Hands must be kept out of the left end of a sprayer's belt drive. Datum: x forward, y left of the centreline, z above the ground, in mm.

The belts run between x -498 and -427. The nearest pulley reaches out to y 236 and down to z 416, and its front face is at x -424. A hoop stands beside them and can carry the guard. Its outer face is at y 265, from x -479 rearward, upright to z 695 and then leaning in to y 232 at z 897. It has M6 threads at x -497, z 412 and 672. In front of the belts stand the engine's round boss, out to y 145, and a silencer that begins at z 767. The deck is at z 375. A nut of the engine's bed stands there at x -421, y 165, and its M8 bolt ends at z 392.

The guard comes off for every belt change. Vibration, heat and spray; 200 a year.

Two sides are open, the left and the front, so the guard is an L in plan. I bend it from 1.5 mm S235, which the folds make stiff enough for a cover that carries only itself.

The side panel runs from x -515 to -421 and from z 383 to 885, over the hoop from z 396. It overlaps the hoop by 36 mm, and a slight bend at z 695 lets it follow the hoop's lean. Two M6 screws hold it, so it is off in a minute.

The front flange turns inward to y 150, 5 mm short of the engine's boss, and passes 4.5 mm ahead of the pulley. It stops at z 762, 5 mm under the silencer. Above the crease the flange is a flat extension cut 8 mm short of the leaning side, so it needs no second fold there. Laser-cut, bent and powder coated black.

A straight lower edge at z 396 would clear everything on the deck, but it would not keep fingers out: it ends 21 mm above the deck, and the pulley's rim is only about 50 mm from the side's lower edge and 20 mm from the flange's, where ISO 13857 asks for 850 mm behind a long slot of more than 20 mm. So the front flange and the part of the side ahead of the hoop, from x -477, come down to z 383. That leaves a gap of 8 mm, behind which the standard asks for 20 mm; the rim is now about 60 mm from the side's edge and 33 mm from the flange's. Behind x -477 the hoop itself closes the gap. Only from its inner edge to y 178 does the flange stay at z 396, to pass over the bed's nut and bolt, which stand in the gap there and leave 4 mm above the bolt and 7 mm above the nut. The rim is only 20 mm from that raised edge, just what the standard asks for behind such a gap.

CAD program (CadQuery, mm):

```python
"""Belt guard."""

import math
import cadquery as cq

COVER_T = 1.5
BELT_GUARD_X, BELT_GUARD_Y, BELT_GUARD_Z = (-515, -421), 150, (383, 762, 885)  # on the left: foot, top of its front, top of its side
BELT_GUARD_STEP = (-477, 178, 396)  # behind this x and inside this y the foot steps up to this z
BELT_GUARD_SCREWS = [(-497, z) for z in (412, 672)]
BAY_Y = 265
BAY_CREASE = 695
BAY_EAVES = (232, 897)
CLEAR = {3: 3.4, 4: 4.5, 5: 5.5, 6: 6.6, 8: 9, 10: 11, 16: 17}

(x0, x1), (foot, front, top), face = BELT_GUARD_X, BELT_GUARD_Z, BAY_Y + COVER_T
side = lambda z: BAY_Y - (BAY_Y - BAY_EAVES[0]) * (z - BAY_CREASE) / (BAY_EAVES[1] - BAY_CREASE)  # where the hoop leans in
lean = math.atan2(BAY_Y - BAY_EAVES[0], BAY_EAVES[1] - BAY_CREASE)
nearest = cq.selectors.NearestToPointSelector

# the side, bent inwards at the crease
mid_x = (x0 + x1) / 2
outer_crease = BAY_CREASE + COVER_T * math.tan(lean / 2)
guard = (
    cq.Workplane("YZ", origin=(x0, 0, 0))
    .polyline([
        (side(top), top),
        (BAY_Y, BAY_CREASE),
        (BAY_Y, foot),
        (face, foot),
        (face, outer_crease),
        (side(top) + COVER_T * math.cos(lean), top + COVER_T * math.sin(lean)),
    ])
    .close()
    .extrude(x1 - x0)
    .edges(nearest((mid_x, BAY_Y, BAY_CREASE)))
    .fillet(COVER_T)
    .edges(nearest((mid_x, face, outer_crease)))
    .fillet(2 * COVER_T)
)

# the front, a flange bent from the side
lip_top = BAY_CREASE - 6
mid_z = (foot + lip_top) / 2
inner_x, outer_x = x1 + COVER_T, x1 + 2 * COVER_T
lip = (
    cq.Workplane("XY", origin=(0, 0, foot))
    .polyline([
        (x1 - 1, face),
        (outer_x, face),
        (outer_x, BELT_GUARD_Y),
        (inner_x, BELT_GUARD_Y),
        (inner_x, BAY_Y),
        (x1 - 1, BAY_Y),
    ])
    .close()
    .extrude(lip_top - foot)
    .edges(nearest((inner_x, BAY_Y, mid_z)))
    .fillet(COVER_T)
    .edges(nearest((outer_x, face, mid_z)))
    .fillet(2 * COVER_T)
)
upper_front = (
    cq.Workplane("YZ", origin=(inner_x, 0, 0))
    .polyline([
        (BELT_GUARD_Y, lip_top),
        (BAY_Y - 8, lip_top),
        (side(front) - 8, front),
        (BELT_GUARD_Y, front),
    ])
    .close()
    .extrude(COVER_T)
)
guard = guard.union(lip).union(upper_front)

step_x, step_y, step_z = BELT_GUARD_STEP
step = cq.Workplane("XY", origin=(step_x, step_y, step_z))
depth = 2 * (step_z - foot)
guard = guard.cut(step.box(200, 200, depth, centered=(False, True, False)).translate((-200, 0, -depth)))  # the hoop closes the gap here
guard = guard.cut(step.box(200, 200, depth, centered=(True, False, False)).translate((0, -200, -depth)))  # passes over the nut and bolt of the engine's bed

screws = (
    cq.Workplane("XZ", origin=(0, BAY_Y + 12, 0))
    .pushPoints(BELT_GUARD_SCREWS)
    .circle(CLEAR[6] / 2)
    .extrude(24)
)
guard = guard.cut(screws)

result = guard
```
